- One of twelve coils that drive a small linear motor. Four in series make a phase; three phases meet in a star on a 200 V drive.
- Each turn gives about 0.039 V rms at 1 m/s. Top speed is 5 m/s.
- Copper loss of all twelve, cold, at 2.9 A: 70 W at most.
- Datum: the tooth's axis; z = 0 at its tip.
- The bobbin's barrel is 8.98 x 33 mm with 1.2 mm corners. Its flanges leave 18.16 mm for wire, from z = 2.26 up, and reach y = ±21.2.
- Neighbouring coils stand at 17.5 mm pitch, with a 0.25 mm film between some.
- The inner end must rise at x = 0 through a slot in the upper flange's -y end. The outer end rises at y = 19.7, at the coil's -x side. Both reach z = 26 for splicing.
- No joints inside. It is cast in resin.
- 24,000 a year.

The drive gives 200 / √3 = 115 V a phase. At 5 m/s, four coils of N turns make 4 x N x 0.039 x 5 V, so N can't pass about 148. I take 136.5, which leaves some voltage for current.

Enamelled copper wire of 0.7 mm, at most 0.76 over the enamel, is wound in six layers of up to 23 turns. The half turn puts the two ends at opposite ends of the tooth.

Along the slot each layer lies in the grooves of the one before and adds only 0.66 mm. The coil is then 17.08 mm wide, in 17.25 mm of room. Layers stacked wire on wire would make it 18.1, which doesn't fit. In the end turns the layers cross, and there is length for that: the coil ends at y = ±21.

Each coil takes about 13 m of wire. A phase has 4 x 13.05 x 0.0172 / 0.385 = 2.33 ohm, and the loss is 3 x 2.9² x 2.33 = 59 W.

The part in build123d (millimetres):

```python
"""Narrow coil."""

import math
from functools import cache
from build123d import *

WIDE, NARROW = UNITS = (0, 1)
MAGNET_W = (135, 30)
GLUE_LINE = 0.1
BOLT_PITCH = (89.5, 52.5)
BOLT_ROWS = 4
TEETH = 12
TOOTH_W = (13.5, 6.8)
SLOT_DEPTH = (29.5, 21.4)
WIRE_D = (1.8, 0.7)
WIRE_PITCH = (1.88, 0.76)  # over the enamel
ENAMEL_DRAWN = (0.02, 0.01)  # on the coils; the rest of it is drawn as a gap between the turns
LAYERS = (4, 6)
TURNS = (13, 23)  # a layer; 50.5 and 136.5 a coil
NESTING = math.cos(math.radians(30))  # along the slots, each layer lies in the grooves of the one before
RIDE = 0.2  # in pitches: the last turn of a layer leans out this far as it climbs to the next
WIRE_R = (1.9, 1.2)  # bends of ends and links
BOBBIN_WALL = (1, 0.9)
BOBBIN_END_WALL = (1.5, 1.2)
BOBBIN_RIM_T = 0.9
BOBBIN_PLAY, BOBBIN_END_PLAY = 0.1, 0.3  # to the tooth of the longest stack
BOBBIN_DRAFT = 0.5
BARREL_R = (1.9, 1.2)
SEPARATOR_T = 0.25  # film between two phases, and toward each end tooth
POST_Y = (74.2, 19.7)
POST_TOP = (34.8, 26)
STACK = MAGNET_W
TOOTH_PITCH = [BOLT_PITCH[u] * BOLT_ROWS / TEETH for u in UNITS]
BARREL_H = [(TURNS[u] + 0.5 + 2 * RIDE) * WIRE_PITCH[u] for u in UNITS]
BOBBIN_W = [TOOTH_PITCH[u] - SEPARATOR_T - 2 * GLUE_LINE for u in UNITS]
BOBBIN_H = [BARREL_H[u] + 2 * BOBBIN_RIM_T + BOBBIN_W[u] * math.tan(math.radians(BOBBIN_DRAFT)) for u in UNITS]
BOBBIN_Z = [SLOT_DEPTH[u] - BOBBIN_H[u] / 2 for u in UNITS]
BARREL_W = [TOOTH_W[u] + 2 * (BOBBIN_PLAY + BOBBIN_WALL[u]) + BOBBIN_H[u] * math.tan(math.radians(BOBBIN_DRAFT)) for u in UNITS]
BARREL_L = [STACK[u] + 2 * (BOBBIN_END_PLAY + BOBBIN_END_WALL[u]) for u in UNITS]
FIRST_TURN_Z = [BOBBIN_Z[u] + BARREL_H[u] / 2 - (1 + RIDE) * WIRE_PITCH[u] for u in UNITS]


def layer_line(u, layer):
    """Half width, half length and corner radius of that layer's wire. The layers cross each other in the end turns."""
    nested, crossed = (0.5 + layer * NESTING) * WIRE_PITCH[u], (0.5 + layer) * WIRE_PITCH[u]
    return BARREL_W[u] / 2 + nested, BARREL_L[u] / 2 + crossed, BARREL_R[u] + nested


def inner_end(u):
    """Where the wire starts: x runs down it, and it first bends toward -y of this plane."""
    return Plane((0, -layer_line(u, 0)[1], POST_TOP[u]), x_dir=(0, 0, -1), z_dir=(0, -1, 0))


def winding(u):
    """The wire's way, clockwise from above: each straight, a roll about it, then a quarter bend with its radius and its rise.
    The first layer runs down from the yoke, the next one up again. A turn moves on by half a pitch as it leaves each end."""
    post = POST_TOP[u] - FIRST_TURN_Z[u] - WIRE_R[u]
    x, y, r = layer_line(u, 0)
    legs, end, roll = [(post, 0, WIRE_R[u], 0)], x - r - WIRE_R[u], 90
    for layer in range(LAYERS[u]):
        x0, y0, r0 = x, y, r
        x, y, r = layer_line(u, layer)
        rise = WIRE_PITCH[u] / 2 * (1 if layer % 2 else -1)
        for turn in range(TURNS[u] - (layer == 0)):
            if layer and not turn:  # the wire steps out over the layer before
                legs[-1] = (*legs[-1][:3], -2 * RIDE * rise)
                legs += [(end + x - x0, 0, r0, 2 * RIDE * rise), (y0 - r0 + y - r, 0, r, 0)]
            else:
                legs += [(end, roll, r, rise), (2 * (y - r), 0, r, 0)]
            end, roll = 2 * (x - r), 0
            legs += [(end, 0, r, rise), (2 * (y - r), 0, r, 0)]
    return [*legs[:-3], (y - r + POST_Y[u] - WIRE_R[u], -90, WIRE_R[u], 0), (post, 0, 0, 0)]


@cache
def wire_skin(u, length=0, radius=0, rise=0):
    """Of a straight along +x, or of a quarter bend from there toward -y."""
    if length:
        way = Edge.make_line((0, 0, 0), (length, 0, 0))
    elif rise:
        way = Edge.make_helix(4 * abs(rise), abs(rise), radius, normal=(0, 0, rise), lefthand=rise > 0)
        way = Pos(0, -radius, 0) * way.rotate(Axis.Z, (way @ 0).get_signed_angle(Vector(0, 1, 0), Vector(0, 0, 1)))
    else:
        way = Edge.make_tangent_arc((0, 0, 0), (1, 0, 0), (radius, -radius, 0))
    with BuildPart() as piece:
        with BuildSketch(Plane.YZ):
            Circle((WIRE_D[u] + ENAMEL_DRAWN[u]) / 2)
        sweep(path=way, is_frenet=True)
    return piece.faces().filter_by(GeomType.PLANE, reverse=True)[0]


u = NARROW

with BuildSketch(Plane.YZ) as cut_end:
    Circle((WIRE_D[u] + ENAMEL_DRAWN[u]) / 2)
at = inner_end(u)
skins = [at.location * cut_end.sketch.face()]
for length, roll, radius, rise in winding(u):
    skins.append(at.location * wire_skin(u, length))
    at = Plane(at.location * Pos(length, 0, 0) * Rot(roll, 0, 0))
    if radius:
        skins.append(at.location * wire_skin(u, radius=radius, rise=rise))
        at = Plane(at.location * Pos(radius, -radius, rise) * Rot(0, 0, -90))
with BuildPart() as wound:
    add(Solid(Shell([*skins, at.location * cut_end.sketch.face()])), clean=False)

result = wound.part
```
